When a 100 kg robot cart is tipped back and wheeled, this part carries it on two wheels. Measured from the cart's middle, it crosses the column's two side walls, whose outer faces lie at 60 mm and whose holes will be cut to suit; it is welded there. Each wheel has a plain bore of 20.3 mm and sits between 196 and 252 mm. A push-on cap for a 20 mm shaft follows, with its blind end at 266 mm. Each wheel brings 493 N at 224 mm; allow three times that for sills. Indoor use, 200 a year.

The worst section is at the column's wall, 164 mm inside the wheel's middle. Three times 493 N gives 243 N m there. A plain 20 mm bar would see 309 MPa, above the 225 at which S235 yields at this thickness. At 28 mm it is 113 MPa, so I turn the part from 28 mm S235, which also welds well to the column.

Both ends are turned down to 20 for 70 mm. The step at 196 is the stop for each wheel, and the stress at its foot is 53 MPa with the same allowance. The journal runs on past the wheel to 266, which leaves 14 mm for the cap to grip. A 1 mm chamfer leads wheel and cap on. The whole bar is 532 long.

The model, in FreeCAD:

```python
"""Axle."""

import FreeCAD as App
import Part
from FreeCAD import Vector

LEAD = 0.5
AXLE_D = 28
JOURNAL_D = 20
AXLE_SHOULDER = 196
AXLE_END = 266


def half_section(*points):
    """The half section of a round piece, from (diameter, z) corners."""
    corners = [Vector(d / 2, 0, z) for d, z in points]
    return Part.Face(Part.makePolygon(corners + corners[:1]))


def axle_section():
    end = [
        (0, AXLE_END),
        (JOURNAL_D - 2, AXLE_END),
        (JOURNAL_D, AXLE_END - 1),
        (JOURNAL_D, AXLE_SHOULDER),
        (AXLE_D - 2 * LEAD, AXLE_SHOULDER),
        (AXLE_D, AXLE_SHOULDER - LEAD),
    ]
    return half_section(*[(d, -z) for d, z in end], *end[::-1])


axle = axle_section().revolve(Vector(0, 0, 0), Vector(0, 0, 1), 360)

result = axle
Part.show(result)
```
